The mop of a cleaning robot rises and falls on two upright steel rods. Each rod needs a guide in the robot's floor plate.

Datum: the plate's upper face, on the rod's axis.
- Rod: 9.96 mm in diameter, travel 15 mm to a level floor and 5 mm more into a hollow. With the mop raised, its upper end stands 41 mm above the datum.
- Plate: 4 mm steel with a 20.6 mm hole, and an M4 thread on either side of it, 30 mm apart.
- The mop hangs 86 mm behind the rods and drops by its own weight of about 23 N. It must not jam.
- Below, the mop's carrier rises to 69 mm under the datum. Above, a circuit board starts 55 mm up.
- Dust and splash from below, no lubrication.

Two per robot make 2,400 a year.

An offset load jams a guide that is too short. With friction 0.2 and an 86 mm offset, the friction at both ends of the bore is 2 × 0.2 × 86 / length of the load. At 30 mm that is 1.15, and the mop would stick. The bush is 84 mm long, which brings it down to 0.41. In a hollow the rod's upper end sinks 5 mm into the bore, and the 79 mm that are left give 0.44.

That length uses the room on both sides of the plate: 58 mm down, which leaves 11 mm to the raised carrier, and 26 mm up.

Acetal slides dry on steel and takes up little water. The bore is 10.2 mm, loose enough for dust and for two rods side by side. The body is 20 mm in diameter below the plate. A flange of 39 × 4 mm rests on top, with two holes 30 mm apart for M4 screws. Every surface is round, so it is turned from rod in two chuckings, with the bore drilled on the lathe, and only the screw holes are drilled off the axis.

The model, in FreeCAD:

```python
"""Guide bush."""

import FreeCAD as App
import Part
from FreeCAD import Vector

HEAVY = 4
GUIDE_D = 10
GUIDE_PITCH = 30


def section(*points):
    """The half section of a round piece, as (radius, z)."""
    corners = [Vector(r, 0, z) for r, z in points]
    return Part.Face(Part.makePolygon(corners + corners[:1]))


GUIDE_BUSH = [(GUIDE_D / 2 + 0.1, -58), (9, -58), (10, -57), (10, 0), (19.5, 0), (19.5, HEAVY), (9, HEAVY), (9, 25), (8, 26), (GUIDE_D / 2 + 0.1, 26)]  # long, so that the trailing mop can't cock it

bush = section(*GUIDE_BUSH).revolve(Vector(0, 0, 0), Vector(0, 0, 1), 360)
for x in (-GUIDE_PITCH / 2, GUIDE_PITCH / 2):
    bush = bush.cut(Part.makeCylinder(2.25, HEAVY + 2, Vector(x, 0, -1)))

result = bush
Part.show(result)
```
